The sleeve wanted here holds the stator and rear rotor bearing of a robot joint's motor. Its datum is the gear cover's face, with heights rearward.

- Gear cover: 146 mm outside, spigot 114.97 x 2 mm. Twenty M5 screws and two M3 go into it on a 134 circle, in steps of 15° from 7.5°: the M3 at 7.5° and 172.5°, none at 187.5° and 352.5°.
- The joint's shelf clamps the sleeve from 4 mm on. Its bore is 125 mm, and the rear must pass through.
- Stator: 115 mm, from 10 to 35, bonded. Windings: 109.4 mm, to 41.5.
- Bearing: 47 mm outside, from 44 to 51, with a 1 mm wave spring behind.
- Brake: 87 mm, on a face at 55; spigot 43; three M4 on a 76 circle, from 0°.
- Also on that face: three M3 posts at radius 55 (-22°, 110°, 250°) and four M5 pillars at radius 56, from 45°.
- Six 3.3 mm motor wires and a thermistor lead leave beside the brake, at 180°.

The motor peaks at 12 N m, and its heat must get out. 400 a year.

Stator and bearing must share one axis, so both seats are turned in a single piece of 6061-T6, which also carries the motor's heat to the shelf.

The bore is 115.05 mm, which leaves room for adhesive, and steps to 111.4 at 35 mm. The stator stops on that step, and the windings still clear it by 1 mm all round. Outside, the sleeve is 124 mm: a wall of 4.5 mm, and 0.5 mm of room in the shelf's bore. A 4 mm flange at the front is clamped between shelf and cover, so the M5 screws only pass through it.

The rear wall is 11 mm thick. It holds the bearing, a 3 mm lip behind the spring, and the threads for brake, posts and pillars.

The wires leave through an 11 mm hole at radius 49.2. It just clears the brake and stays inside the sleeve, so the wired motor can pass the shelf.

CAD program (build123d, mm):

```python
"""Medium motor housing. z runs rearward from the joint's nose, and the gear cover's face lies at z = 86.5."""

import math
from build123d import *

SEAM = 1  # running gap at each nose
LEAD_IN = 0.5
BOND = 0.05
PITCH = {3: 0.5, 4: 0.7, 5: 0.8, 6: 1, 8: 1.25, 10: 1.5, 12: 1.75, 14: 2}
CLEARANCE = {3: 3.4, 4: 4.5, 5: 5.5, 6: 6.6, 8: 9, 10: 11, 14: 15.5}
HEAD = {3: (5.5, 2.5), 4: (7, 3), 5: (8.5, 4), 6: (10, 5), 8: (13, 6), 10: (16, 8), 14: (21, 12)}  # diameter, key
JOINT_SIZES = dict(
    name=("Large", "Medium", "Small"),
    r=(100, 80, 50),  # nose and barrel
    bulge=(44, 46, 32),  # the barrel stands out this far opposite the neck
    step=(40, 37, 21),  # where the bulge begins
    step_round=(8, 7, 4),
    neck_z=(138, 98, 74),
    neck=(118, 103, 73),  # axis to the neck's mouth
    neck_r=(98, 78, 48.5),
    neck_blend=(8, 7, 5),
    rim_low=(178, 156, 88),  # slanted rim at the end of the bulge
    rim_high=(260, 216, 142),  # and over the neck
    top=(300, 264, 180),
    cap_round=(22, 26, 12),
    cap_inset=(15, 15, 11),  # cap screws from the outside
    cap_m=(4, 4, 3),
    band=(0, 0, 26),  # length of the reducer case that shows as a ring
    wall=(6, 5, 4.5),
    pilot=(180, 140, 88),  # neck joint: pilot, its depth, tapped web, cable hole, screws, dowel
    pilot_depth=(12, 10, 6),
    web=(14, 14, 11),
    neck_hole=(120, 72, 32),
    neck_pcd=(160, 116, 75),
    neck_m=(8, 6, 5),
    dowel=((8, 16), (6, 16), (4, 10)),
    dowel_r=(80, 46, 29.5),
    dowel_angle=(108, 90, 90),
    flange_web=(7, 7, 6),  # output flange: under the neck screws' heads; mouth, floor and depth of its hollow
    flange_hollow=((128, 96, 12), (76, 66, 10), (50, 42, 10)),
    race=((120, 180, 25), (80, 120, 16), (50, 80, 13)),  # crossed roller bearing with a split outer ring: bore, outside, width
    race_rollers=((148.5, 9.5), (99, 6.1), (64.3, 4.9)),  # their circle and diameter
    race_static=(100, 42.1, 20.9),  # kN; a third of it is a tilting moment of 2,470, 690 and 220 N m
    race_grams=((1506, 1114), (402, 298), (157, 113)),
    nut=((184, 1.5), (124, 1.5), (83, 1)),  # thread of the nut that shuts the outer ring
    seal=((140, 160, 10), (95, 110, 8), (60, 72, 7)),  # nose seal, in that nut: bore, outside, width
    case=((192, 44), (150, 15), (93, 9)),  # collar of the reducer case: diameter, end
    nose_depth=(50, 17, 11),  # its bore in the nose
    out_web=(6, 4, 3),  # reducer output behind the inner ring
    gear_size=(50, 40, 25),  # strain wave component set, cup type, high torque, with the sizes of the CSG-2A series
    ratio=(160, 120, 120),
    gear_torque=((688, 1534), (382, 802), (87, 217)),  # rated and repeated peak, N m
    gear_grams=((1600, 640, 960), (850, 340, 510), (210, 84, 126)),
    spline=((170, 22), (135, 17), (85, 10)),  # circular spline: outside, width
    spline_pcd=(150, 120, 75),
    spline_screw=((8, 40), (6, 30), (4, 20)),
    cup=(33, 28.5, 22),  # flexspline: its face to the circular spline's; outside, bore and thickness of its boss
    boss=((80, 40, 10.5), (64, 32, 8.5), (40, 20, 5.5)),
    out_pcd=(60, 50, 30),
    out_screw=((14, 55), (10, 40), (6, 30)),
    in_pcd=(42, 42, 28),  # wave generator, with the plain bored plug that is sold for hollow shafts
    in_screw=((4, 25), (4, 20), (3, 12)),
    tube_seal=((28, 35, 4), (28, 35, 4), (16, 22, 3)),
    cover=((180, 13, 2), (146, 10, 2), (90, 7, 5)),  # gear cover: outside, thickness of its rim, height of its spigot
    front_bearing=("Large", "Large", "Medium"),  # the rotor's bearing in it is the rear one of that size
    motor=((150, 25), (115, 25), (70, 18)),  # frameless motor: diameter, stack
    motor_torque=((9, 25), (4.3, 12), (1.25, 3.5)),  # all day and peak, N m
    motor_kt=(0.155, 0.14, 0.14),  # N m an ampere, wound for 48 V
    motor_grams=((877, 710, 603), (549, 370, 367), (165, 105, 92)),
    motor_gap_d=(116, 87, 51),
    motor_bore=(98, 72, 40),
    motor_rim=(3, 2.8, 2),
    motor_coil=(7.5, 6.5, 5),  # end windings
    motor_slots=(36, 24, 18),
    motor_poles=(42, 28, 20),
    tail=(157, 124, 77),  # motor housing: over the stator, flange, and the screws that hold it on the gear cover
    mount=(5, 4, 3),
    motor_screw=((3, 12), (3, 12), (3, 8)),
    shelf=(10, 8, 7),  # the housing's shelf that the drive is screwed to from under the cap
    mount_pcd=(168, 134, 84),
    mount_screw=((6, 25), (5, 20), (3, 16)),
    bearing=((50, 65), (35, 47), (25, 37)),  # rear rotor bearing
    bearing_name=("6810", "6807", "6805"),
    shaft_bore=(43, 30, 18),
    shaft_flats=(48, 33.5, 23.5),
    tube=((28, 22), (28, 22), (16, 12)),  # cable tube: outside, bore, and how far it stands out of the output flange
    tube_out=(0, -6, 7),
    tube_bearing=((25, 32), (25, 32), (15, 21)),  # behind its code ring
    tube_bearing_name=("6705", "6705", "6702"),
    brake=((100, 32), (87, 27), (56, 18)),  # spring brake: diameter, length
    brake_torque=(9, 5, 1.5),
    brake_grams=((1050, 150), (720, 90), (215, 25)),
    brake_pcd=(90, 76, 48),
    brake_screw=((4, 40), (4, 35), (3, 25)),
    code_d=(72, 56, 36),  # encoder rings
    code_width=(6, 6, 5),
    post_r=(55, 55, 34),  # posts of the reader
    pillar_r=(56, 56, 33.5),  # pillars of the heat plate
    pillar=((5, 10), (5, 10), (4, 7)),  # thread, across flats
    pillar_screw=((5, 12), (5, 12), (4, 12)),
    board=("Large", "Large", "Small"),
    leads=((4, 5), (3.3, 5), (2.2, 4)),  # two PTFE power cores of 6, 4 and 1.5 mm2, and the bus cable, all for 360 degrees of twist a metre
    neck_way=((66, 29), (62, 26), (39.5, 14)),  # where these pass the board on their way to the neck
    neck_riser=(85, 70, 43),  # and where they turn between motor and web
    motor_wire=(4, 3.3, 1.8),  # two PTFE wires a phase, of 6, 4 and 1 mm2, and their hole in the motor housing
    lead_hole=(13.5, 11, 6.5),
)
GEAR_EFFICIENCY = 0.7
MOUNT_PLACES, MOUNT_FREE, MOTOR_SCREW_PLACES = 24, (0, 11, 12, 23), (0, 11)  # the motor screws' heads clock the drive in the shelf
RACE_UNDER = 0.04  # an inner ring is up to 0.075 under its width
RACE_NIP = 0.04
FRONT_LIP = 2
JOURNAL_PILOT = 3
BRAKE_SCREWS = 3
PILLARS = 4
POST_ANGLES = (-22, 110, 250)
BEARING_WIDTH = 7
WAVE_SPRING = 1
BEARING_LIP = 3
MAGNET_OVERHANG = 2
ROTOR_HUB = 10
COIL_GAP, POST_STUD = 1.5, 6
TUBE_BEARING_WIDTH, TUBE_BEARING_LIP = 4, 2
HEAT_PLATE_OVER_READER = 10
STANDOFF = (3, 10)
BOARD = 1.6
READER_GAP = 1.5  # code ring to the reading board
CAP_SCREW_ANGLE = 115
WELL_WALL = 1.8
WELL_FLOAT = 0.5  # more room in the wells' sinks, for the scatter of the cap's shrinkage


class JointSize:
    """One column of JOINT_SIZES, and the heights along the axis that follow from it."""

    def __init__(self, column):
        self.__dict__.update({name: values[column] for name, values in JOINT_SIZES.items()})
        self.rim_slope = math.atan2(self.rim_high - self.rim_low, 2 * self.r + self.bulge)
        self.neck_floor = self.neck - self.pilot_depth
        self.neck_back = self.neck_floor - self.web
        self.floor = self.step + self.wall
        self.reach_out = self.pilot_depth + self.band + SEAM  # output flange's face to the nose
        self.flange = self.flange_web + self.neck_m
        self.nut_start = self.flange + SEAM - self.reach_out
        self.race_start = self.nut_start + self.seal[2]
        self.race_middle, self.race_end = self.race_start + self.race[2] / 2, self.race_start + self.race[2]
        self.race_seat = (self.race[2] - RACE_UNDER) / 2 - RACE_NIP  # length of each half of the inner ring's seat
        self.cup_face = self.race_end + self.out_web
        self.washer_z = self.cup_face + self.boss[2]
        self.teeth = self.gear_size * 2.54
        self.cup_wall = round(0.012 * self.teeth, 1)
        self.spline_start = self.cup_face + self.cup
        self.spline_end = self.spline_start + self.spline[1]
        self.journal = JOINT_SIZES["bearing"][JOINT_SIZES["name"].index(self.front_bearing)]
        self.front_z = self.spline_end + FRONT_LIP
        self.shaft_start = self.front_z - JOURNAL_PILOT
        self.rim_end = self.spline_end + self.cover[1]
        self.cover_end = self.rim_end + self.cover[2]
        self.seat = self.rim_end + self.mount
        self.room_d, self.shelf_bore = self.cover[0] + 1, self.tail + 1
        self.stack_start = self.cover_end + COIL_GAP + self.motor_coil
        self.magnet_start = self.stack_start - MAGNET_OVERHANG
        self.hub_end = self.magnet_start + ROTOR_HUB
        self.stack_end = self.stack_start + self.motor[1]
        self.magnet_end = self.stack_end + MAGNET_OVERHANG
        self.coil_end = self.stack_end + self.motor_coil
        self.bearing_z = self.magnet_end + 7
        self.hub_z = self.bearing_z + BEARING_WIDTH
        self.rear = self.hub_z + WAVE_SPRING + BEARING_LIP
        self.motor_code = self.rear + self.brake[1] + 0.5
        self.shaft_end = self.motor_code + self.code_width
        self.reader = self.shaft_end + READER_GAP
        self.output_code = self.reader + BOARD + READER_GAP
        self.plate_z = self.reader + HEAT_PLATE_OVER_READER
        self.tube_bearing_z = self.plate_z + TUBE_BEARING_LIP
        self.tube_start, self.tube_end = -self.reach_out - self.tube_out, self.tube_bearing_z + TUBE_BEARING_WIDTH
        self.tube_seat = self.tube_bearing[0]
        self.board_z = self.plate_z + STANDOFF[1]
        self.lead_r = max(self.brake[0] + self.lead_hole, self.motor[0] - 2 * self.motor_rim - self.lead_hole) / 2
        self.joint_torque = [min(gear, int(motor * self.ratio * GEAR_EFFICIENCY)) for gear, motor in zip(self.gear_torque, self.motor_torque)]
        self.amps = [round(torque / self.ratio / GEAR_EFFICIENCY / self.motor_kt) for torque in self.joint_torque]
        self.lug_d = HEAD[self.cap_m][0] + 1 + 2 * WELL_WALL + 0.4  # seat for the foot of a cap's well
        self.sink_d = self.lug_d + WELL_FLOAT
        reach, turn = self.r - self.cap_inset, math.radians(CAP_SCREW_ANGLE)
        spots = [(reach, 0)] + [(reach * math.cos(turn) - self.bulge, side * reach * math.sin(turn)) for side in (1, -1)]
        self.lugs = [(x, y, round(self.rim_z(x - self.lug_d / 2) - 2, 1)) for x, y in spots]

    def rim_z(self, x):
        return self.rim_high - (self.r - x) * math.tan(self.rim_slope)

    def rim(self, above=0):
        return Plane((0, 0, self.rim_z(0)), x_dir=(math.cos(self.rim_slope), 0, math.sin(self.rim_slope)),
                     z_dir=(-math.sin(self.rim_slope), 0, math.cos(self.rim_slope))).offset(above)

    def neck_face(self):
        return Plane((self.neck_floor, 0, self.neck_z), x_dir=(0, 0, 1), z_dir=(1, 0, 0))


LARGE, MEDIUM, SMALL = SIZES = [JointSize(column) for column in range(3)]
LEAD_ANGLES = dict(motor=180, brake=157, encoder=203)
DOWN = (Align.CENTER, Align.CENTER, Align.MAX)


def polar(r, angle, z=0):
    return r * math.cos(math.radians(angle)), r * math.sin(math.radians(angle)), z


def circle_of(pcd, count, start=0, z=0):
    return [polar(pcd / 2, start + 360 * k / count, z) for k in range(count)]


def chamfered(corners):
    """The points of an outline of (diameter, z) or (diameter, z, chamfer), as (radius, z)."""
    points = []
    for k, (d, z, *size) in enumerate(corners):
        if not size:
            points.append((d / 2, z))
            continue
        for d2, z2, *_ in (corners[k - 1], corners[(k + 1) % len(corners)]):
            share = size[0] / math.hypot((d2 - d) / 2, z2 - z)
            points.append((d / 2 + (d2 - d) / 2 * share, z + (z2 - z) * share))
    return points


def half_section(corners):
    """The sketch that a round piece is revolved from."""
    with BuildSketch(Plane.XZ) as sketch:
        with BuildLine():
            Polyline(*chamfered(corners), close=True)
        make_face()
    return sketch.sketch


def drill(d, depth):
    Cylinder(d / 2, depth, align=DOWN, mode=Mode.SUBTRACT)


def tap(m, depth):
    """A blind thread, drilled three pitches deeper."""
    drill(m, depth)
    drill(m - PITCH[m], depth + 3 * PITCH[m])


def mount_places(J, z):
    return circle_of(J.mount_pcd, MOUNT_PLACES, 180 / MOUNT_PLACES, z)


def mount_spots(J, z):
    return [spot for k, spot in enumerate(mount_places(J, z)) if k not in MOUNT_FREE]


def motor_screw_spots(J, z):
    return [mount_places(J, z)[k] for k in MOTOR_SCREW_PLACES]


def motor_housing_outline(J):
    bore, coil_room, lip = J.motor[0] + BOND, J.motor[0] - 2 * J.motor_rim + 2, J.bearing[1] - 4
    return [(bore, J.rim_end, LEAD_IN), (J.cover[0], J.rim_end, LEAD_IN), (J.cover[0], J.seat), (J.tail, J.seat), (J.tail, J.rear, 1), (lip, J.rear, LEAD_IN),
            (lip, J.rear - BEARING_LIP), (J.bearing[1], J.rear - BEARING_LIP), (J.bearing[1], J.bearing_z, LEAD_IN), (coil_room, J.bearing_z),
            (coil_room, J.stack_end), (bore, J.stack_end)]


def brake_spots(J, z=0):
    return circle_of(J.brake_pcd, BRAKE_SCREWS, 0, z)


def post_spots(J, z=0):
    return [polar(J.post_r, angle, z) for angle in POST_ANGLES]


def pillar_spots(J, z=0):
    return circle_of(2 * J.pillar_r, PILLARS, 45, z)


def lead_spot(J, z=0):
    return polar(J.lead_r, LEAD_ANGLES["motor"], z)


J = MEDIUM

with BuildPart() as part:
    revolve(half_section(motor_housing_outline(J)), Axis.Z)
    for spots, m in ((mount_spots(J, J.seat), J.mount_screw[0]), (motor_screw_spots(J, J.seat), J.motor_screw[0])):
        with Locations(*spots):
            drill(CLEARANCE[m], J.mount)
    with Locations(*brake_spots(J, J.rear)):
        drill(J.brake_screw[0], J.rear - J.bearing_z)
    with Locations(*post_spots(J, J.rear)):
        tap(3, POST_STUD + 1)
    with Locations(*pillar_spots(J, J.rear)):
        tap(J.pillar[0], POST_STUD + 1.5)
    with Locations(lead_spot(J, J.rear)):  # the motor's wires leave beside the brake and get their plug afterwards, so the drive passes the shelf
        drill(J.lead_hole, J.rear - J.coil_end)

result = part.part
```
